- Closes the instrument bay of an uncrewed survey boat, and carries its camera fin, aerials and vent.
- Datum: middle of the hatch's aft edge, on the flat landing; x forward, y to port, z up.
- The recess round it is 355 mm long, 183 mm wide aft and 123 mm forward. The deck outside is a whaleback, about 54 mm above the landing at its highest, to be carried on smoothly.
- M5 inserts at (10, ±56), (62, ±75), (200, ±63), (285, ±56), (342, ±22) stop the hatch at z = 2.1. A 20 mm wide gasket lies inside its edge. Screw washers are 10 mm across.
- Fin: flat foot at z = 35, x = 38 to 315, 44 mm wide; the fin leans 11.5° aft and is let in along that lean; screws at x = 88, 190, 292; socket at 60, cable at 250.
- Two aerials: oval feet 104 x 44 mm at (130, ±52, 43), leaning 15° outward; screws 32 mm ahead of and behind the middle of each foot, lead through the middle.
- M12 vent at (48, -47, 38), leaning 15° to starboard.
- Salt water, hosing. 20 a year.

The top curves both ways and has four seats at three different angles. Twenty a year do not pay for a mould with all that in it, so I print it in PA12 and seal it with paint.

The skin is 4 mm thick. Round the edge it becomes a solid rim 20 mm wide, which backs the whole gasket. The screws sit in 11 mm wells in that rim, with 4 mm of nylon under their washers. Their holes are 5.8 mm, because a print's hole pattern strays a little from the metal frame below.

Pads thicken the skin from inside under fin, aerials and vent, so that each foot has a flat seat and its screws pass through solid material. The fin's foot is let in with 0.3 mm of play. The vent's seat is sunk deeper than the skin is thick, so its pad is 3 mm wider all round and walls it in.

CAD program (build123d, mm):

```python
"""Fore hatch."""

import functools
import math
from build123d import *

UP = (Align.CENTER, Align.CENTER, Align.MIN)
SIDES = (1, -1)  # port, starboard
RUN_OUT = 30
DECK_ROWS = [
    (0, 66, 224, 0.5, 1, 0.45), (500, 67, 224, 0.5, 1, 0.45), (900, 67, 224, 0.5, 1, 0.45), (1180, 71, 219, 0.5, 0.99, 0.44), (1350, 91, 213, 0.48, 0.94, 0.42),
    (1510, 115, 206, 0.46, 0.88, 0.38), (1700, 146, 195, 0.46, 0.83, 0.33), (1870, 165, 180, 0.48, 0.8, 0.3), (2050, 144, 155, 0.48, 0.8, 0.3),
    (2185, 110, 126, 0.46, 0.8, 0.32), (2293, 70, 101, 0.44, 0.78, 0.33), (2371, 30, 75, 0.42, 0.74, 0.33), (2416, 2, 50, 0.4, 0.7, 0.33), (2432, -10, 37, 0.4, 0.7, 0.33)]
SQUEEZED = 2.1
LANDING_X, LANDING_Z, LANDING_SLOPE = 1800, 122, 6
HATCH_LENGTH, HATCH_AFT, HATCH_FORE, HATCH_R, HATCH_RIM = 352, 90, 60, 30, 20  # half breadths aft and forward
HATCH_WALL = 4
HATCH_SEAT = 4
HATCH_SIDE_SCREWS, HATCH_END_SCREWS = (62, 200, 285), (56, 22)
HATCH_HOLE = 5.8
TAPPING_CLEAR = 3.8
VENT_HOLE = 12.5
POST_AT, POST_SEAT, POST_RAKE = 60, 35, 11.5
POST_R, POST_TOP_R, POST_HIGH, PRINT_WALL, FIN_FLOOR = 22, 17, 178, 3, 12
FIN_ROWS = [(0, 13, 155), (30, 15, 125), (75, 17, 85), (120, 19, 53), (180, 21, 27), (250, 22, 12)]  # ahead of the post, half breadth, top
FIN_SCREWS, FIN_CABLE, PAD_T = (28, 130, 232), 190, 5
SPIGOT = 18
AERIAL_AT = (130, 52, 43)
AERIAL_SPLAY = 15
AERIAL_FOOT = (52, 22)
AERIAL_SCREW = 32
AERIAL_BORE = 10
VENT_AT, VENT_SEAT = (48, -47, 38), (16, 14)  # half axes of its sunk seat
LANDING = Pos(LANDING_X, 0, LANDING_Z) * Rot(0, LANDING_SLOPE, 0)
SEAT = Pos(POST_AT, 0, POST_SEAT)  # this and the next three lie on LANDING
POST = SEAT * Rot(0, -POST_RAKE, 0)
AERIALS = [Pos(AERIAL_AT[0], side * AERIAL_AT[1], AERIAL_AT[2]) * Rot(-side * AERIAL_SPLAY, 0, 0) for side in SIDES]
VENT = Pos(VENT_AT) * Rot(AERIAL_SPLAY, 0, 0)


def turned(*outline):
    """A round piece from its half section, as (radius, z)."""
    with BuildPart() as piece:
        with BuildSketch(Plane.XZ):
            Polygon(*outline, align=None)
        revolve(axis=Axis.Z)
    return piece.part


def fair(rows, x):
    """The row at x, on smooth curves through all rows."""
    k = max(0, min(len(rows) - 2, sum(r[0] <= x for r in rows) - 1))

    def slope(i, j):
        a, b, c = rows[max(i - 1, 0)], rows[i], rows[min(i + 1, len(rows) - 1)]
        if a is b or b is c:
            return (c[j] - a[j]) / (c[0] - a[0])
        return ((b[j] - a[j]) * (c[0] - b[0]) / (b[0] - a[0]) + (c[j] - b[j]) * (b[0] - a[0]) / (c[0] - b[0])) / (c[0] - a[0])

    step = rows[k + 1][0] - rows[k][0]
    t = (x - rows[k][0]) / step
    return [(1 + 2 * t) * (1 - t) ** 2 * rows[k][j] + t * (1 - t) ** 2 * step * slope(k, j) + t * t * (3 - 2 * t) * rows[k + 1][j] + t * t * (t - 1) * step * slope(k + 1, j) for j in range(1, 6)]


def skin_point(rows, x, s, depth=0):
    """A point of the section at x, depth under the skin; s runs from 0 on the centre line to 1 past the sheer."""
    way = math.copysign(1, rows[0][1])

    def on(x, s):
        top, half, a, c, q = fair(rows, x)
        b1, b2, b3 = 3 * s * (1 - s) ** 2, 3 * s * s * (1 - s), s**3
        return Vector(x, half * (a * b1 + c * b2 + b3), top - (top + way * RUN_OUT) * (q * b2 + b3))

    at = x
    for _ in range(6 if depth else 1):
        inward = (on(at + 0.1, s) - on(at - 0.1, s)).cross(on(at, s + 1e-4) - on(at, s - 1e-4)).normalized() * -way
        point = on(at, s) + inward * depth
        at += x - point.X
    return Vector(x, point.Y, point.Z)


def skin_loft(rows, depth, stations):
    sections = []
    for x in stations:
        half = [skin_point(rows, x, k / 10, depth) for k in range(11)]
        points = [Vector(x, -p.Y, p.Z) for p in half[:0:-1]] + half
        sections.append(Wire([Edge.make_spline(points, parameters=list(range(21))), Edge.make_line(points[-1], points[0])]))
    return Solid.make_loft(sections)


def hatch_outline(inset):
    """The fore hatch on its landing."""
    taper = (HATCH_AFT - HATCH_FORE) / HATCH_LENGTH
    aft, fore = HATCH_AFT - inset * (1 + taper), HATCH_FORE - inset * (1 - taper)
    with BuildSketch() as outline:
        Polygon((inset, -aft), (HATCH_LENGTH - inset, -fore), (HATCH_LENGTH - inset, fore), (inset, aft), align=None)
        fillet(outline.vertices(), HATCH_R - inset)
    return outline.sketch


def crown(depth):
    """The whaleback over the landing, depth under its skin."""
    return LANDING.inverse() * skin_loft(DECK_ROWS, depth, range(LANDING_X - 40, LANDING_X + HATCH_LENGTH + 80, 40))


def hatch_screws():
    edge = HATCH_RIM / 2
    beside = [(x, HATCH_AFT - edge - (HATCH_AFT - HATCH_FORE) * x / HATCH_LENGTH) for x in HATCH_SIDE_SCREWS]
    return [(x, side * y) for x, y in [*beside, *zip((edge, HATCH_LENGTH - edge), HATCH_END_SCREWS)] for side in SIDES]


@functools.cache
def fin_body(depth):
    """Post and fin as one body on its slanted seat, depth under the skin; the room inside has a floor."""
    floor = (Rot(0, POST_RAKE, 0) * Plane.XY).offset(FIN_FLOOR if depth > 0 else 0)
    with BuildPart() as body:
        for k, (x, half, top) in enumerate(FIN_ROWS):
            with BuildSketch(Plane.YZ.offset(x - depth * (k == len(FIN_ROWS) - 1))), Locations((0, top - 1.3 * depth)):
                RectangleRounded(2 * (half - depth), top + 90, half - depth - 3, align=(Align.CENTER, Align.MAX))
        loft()
        foot, top = POST_R - depth, POST_TOP_R - depth
        add(turned((0, -20), (foot, -20), (foot, 30), (top, POST_HIGH - SPIGOT), (top, POST_HIGH), (0, POST_HIGH)))
        split(bisect_by=floor, keep=Keep.TOP)
    return body.part


with BuildPart() as hatch:
    extrude(Pos(0, 0, SQUEEZED) * hatch_outline(0), amount=70)
    add(crown(0), mode=Mode.INTERSECT)
    add(Solid.extrude(hatch_outline(HATCH_RIM).face(), (0, 0, 70)) & crown(HATCH_WALL), mode=Mode.SUBTRACT)
    # Pads under fin, aerials and vent
    with BuildPart(mode=Mode.PRIVATE) as pads:
        with BuildSketch(Plane(SEAT).offset(-PAD_T)), Locations((FIN_ROWS[-1][0] / 2 - 8, 0)):
            RectangleRounded(FIN_ROWS[-1][0] + 46, 2 * (POST_R + PRINT_WALL), 12)
        extrude(amount=30)
        with BuildSketch(Plane(VENT).offset(-2 * PAD_T)):  # the vent's seat is sunk deeper than the skin, so its pad walls it in all round
            Ellipse(*(half + PRINT_WALL for half in VENT_SEAT))
        extrude(amount=30)
        add(crown(HATCH_WALL / 2), mode=Mode.INTERSECT)
    add(pads.part)
    for place, long, wide in [*((p, AERIAL_FOOT[0] + 1, AERIAL_FOOT[1] + 1) for p in AERIALS), (VENT, *VENT_SEAT)]:
        for amount, mode in ((-2 * PAD_T, Mode.ADD), (20, Mode.SUBTRACT)):
            with BuildSketch(Plane(place)):
                Ellipse(long, wide)
            extrude(amount=amount, mode=mode)
    add(POST * fin_body(-0.3), mode=Mode.SUBTRACT)
    with Locations(*((x, y, SQUEEZED + HATCH_SEAT) for x, y in hatch_screws())):
        Cylinder(HATCH_HOLE / 2, 20, mode=Mode.SUBTRACT)
        Cylinder(5.5, 60, align=UP, mode=Mode.SUBTRACT)
    holes = [*((SEAT * Pos(x, 0), TAPPING_CLEAR) for x in FIN_SCREWS), (SEAT * Pos(FIN_CABLE, 0), 16), (SEAT, VENT_HOLE), (VENT, VENT_HOLE)]
    holes += [(place * Pos(x, 0), TAPPING_CLEAR if x else AERIAL_BORE) for place in AERIALS for x in (-AERIAL_SCREW, 0, AERIAL_SCREW)]
    for place, d in holes:
        with Locations(place):
            Cylinder(d / 2, 5 * PAD_T, mode=Mode.SUBTRACT)

result = hatch.part
```
